- Job: grips lawn and soil for one driven wheel of a robotic mower of up to 8 kg, on slopes to 40%.
- Datum: the inner face of the wheel hub, z outward along the axle.
- Rim: 90 mm across at z = 20.5, tapering to 89.3 at z = -13.5. Eight splines, 3 mm wide and 1.15 high at z = 20.5, run along it and narrow to 2.2 mm at z = -13.5. A lip of 46.2 mm radius stands outside z = 20.5.
- The axle is 67 mm above the ground.
- Room: free within 71 mm of the axle; the mower's flank is at z = -17.
- Torque: 2 N m rated, 4 N m peak, both ways.
- Wet grass, sun, soil, fertiliser. It must come off for replacement without cutting or solvent.
- 20,000 a year.

The tyre must pass 4 N m without glue and bite into wet turf. EPDM stands sun and rain, and pressing it in a mould gives deep lugs.

The bore is 3% smaller than the rim, so the tyre is stretched on and holds itself. Grooves over the eight splines carry the torque: 4 / (8 x 0.0456) = 11 N on each. The lip stops it from walking outward. The grooves are cut from a radius of 42 mm, which opens them from end to end: cut from 43 mm, each would be shut off from the bore over its last 4 mm by a film of rubber, up to 0.09 mm thick at mid-groove.

The outside is moulded 132 mm across, 2 mm less than twice the axle height, and 40 mm wide. On the rim the bore grows by 1.35 mm in radius and the tread by about 1 mm, so the tips of the lugs then stand at √(66² + 45² - 43.65²) = 66.9 mm: this holds the axle at 67 mm and keeps 4 mm clear within the room of 71 mm. Moulded at twice the axle height, 134 mm, the fitted tyre would be about 136 mm across and lift the axle by 1 mm on hard ground. Three rows of 16 lugs stand about 5 mm above the crown. The inner row is shifted by half a pitch, so its lugs meet the ground between those of the other two. Gaps of 4.5 mm separate the rows; two forked slides in the mould form them. The lugs have hollow, flared roots, which spread the bending where they join the body.

The model, in CadQuery:

```python
"""Wheel tyre."""

import math
import cadquery as cq

PIN_DRAFT = math.tan(math.radians(0.6))
AXLE_Z = 67
WHEEL_R = AXLE_Z - 1  # as moulded; the tread grows by about 1 mm when the tyre is stretched onto its rim
LUGS = 16
RIM_R = 45
SPLINES = 8
TYRE_IN, TYRE_OUT, TYRE_R, LUG_WIDE, LUG_FACE = -15, 25, 61, 7.2, 21.5  # along the axle from the hub's inner face
LUG_ROWS = [(TYRE_IN, -8, 53.5, 9.5, 0.5), (-3.5, 8.5, 59.5, 5.5, 0), (13, TYRE_OUT, 53.5, 9.5, 0)]  # from, to, root's radius and half width, stagger
RIM_IN = -13.5
RIM_LIP = 20.5
STRETCH = 0.97  # a tyre's bore, as a share of its rim


def profile(*points):
    """A section (radius, z) to revolve about Z; a third number rounds that corner."""
    section = cq.Sketch().polygon([p[:2] for p in (*points, points[0])])
    for r, z, radius in (p for p in points if len(p) == 3):
        section = section.reset().vertices(cq.selectors.NearestToPointSelector((r, z, 0))).fillet(radius)
    return section.reset()


def rim_r(z):
    return RIM_R - (RIM_LIP - z) * PIN_DRAFT


def spline(grow):
    # it starts well inside the bore, so that the groove is open from end to end
    wide, deep, z0 = 2 * (1.5 + grow), 4.15 + grow, RIM_IN - 30 * grow
    foot = cq.Sketch().rect(wide - 0.8, deep - 0.8).vertices().fillet(0.5).reset()
    head = cq.Sketch().rect(wide, deep).vertices().fillet(0.5).reset()
    return (
        cq.Workplane("XY", origin=(0, RIM_R - 3 + deep / 2, z0))
        .placeSketch(foot, head.moved(cq.Location((0, 0, RIM_LIP - z0))))
        .loft(ruled=True)
    )


def lug(z0, z1, root, flare):
    """A blunt lug with a hollow root and a pit in its tip."""
    tip, waist = WHEEL_R - 0.1, (TYRE_R + 1, LUG_WIDE / 2 + 0.4)
    top = min(z1, LUG_FACE)
    block = (
        cq.Workplane("XY", origin=(0, 0, z0))
        .moveTo(root - 4, -flare)
        .lineTo(root - 4, flare)
        .lineTo(root, flare)
        .radiusArc(waist, -10)
        .lineTo(tip, LUG_WIDE / 2)
        .lineTo(tip, -LUG_WIDE / 2)
        .lineTo(waist[0], -waist[1])
        .radiusArc((root, -flare), -10)
        .close()
        .extrude(z1 - z0)
    )
    pit = cq.Workplane("XY", origin=(WHEEL_R, 0, (z0 + top) / 2)).box(1.2, 3.2, top - z0 - 3.5)
    slope = cq.Plane((WHEEL_R, 0, LUG_FACE), (0, 1, 0), (TYRE_OUT - LUG_FACE, 0, WHEEL_R - RIM_R - 5))
    return block.cut(pit).cut(cq.Workplane(slope).rect(60, 60).extrude(10))


tyre = (
    cq.Workplane("XZ")
    .placeSketch(
        profile(
            (rim_r(TYRE_IN) * STRETCH, TYRE_IN + 0.5),
            (55, TYRE_IN + 0.5, 2),
            (TYRE_R, -10, 5),
            (TYRE_R, 11, 10),
            (55, TYRE_OUT - 1.8, 2),
            (RIM_R + 2, TYRE_OUT - 1.4),
            (RIM_R + 1.4, RIM_LIP),
            (RIM_R * STRETCH, RIM_LIP),
        )
    )
    .revolve(360, (0, 0, 0), (0, 1, 0))
)
for z0, z1, root, flare, stagger in LUG_ROWS:
    block = lug(z0, z1, root, flare)
    for k in range(LUGS):
        tyre = tyre.union(block.rotate((0, 0, 0), (0, 0, 1), (k + stagger) * 360 / LUGS))
groove = spline(0.1)
for k in range(SPLINES):
    tyre = tyre.cut(groove.rotate((0, 0, 0), (0, 0, 1), k * 360 / SPLINES))

result = tyre
```
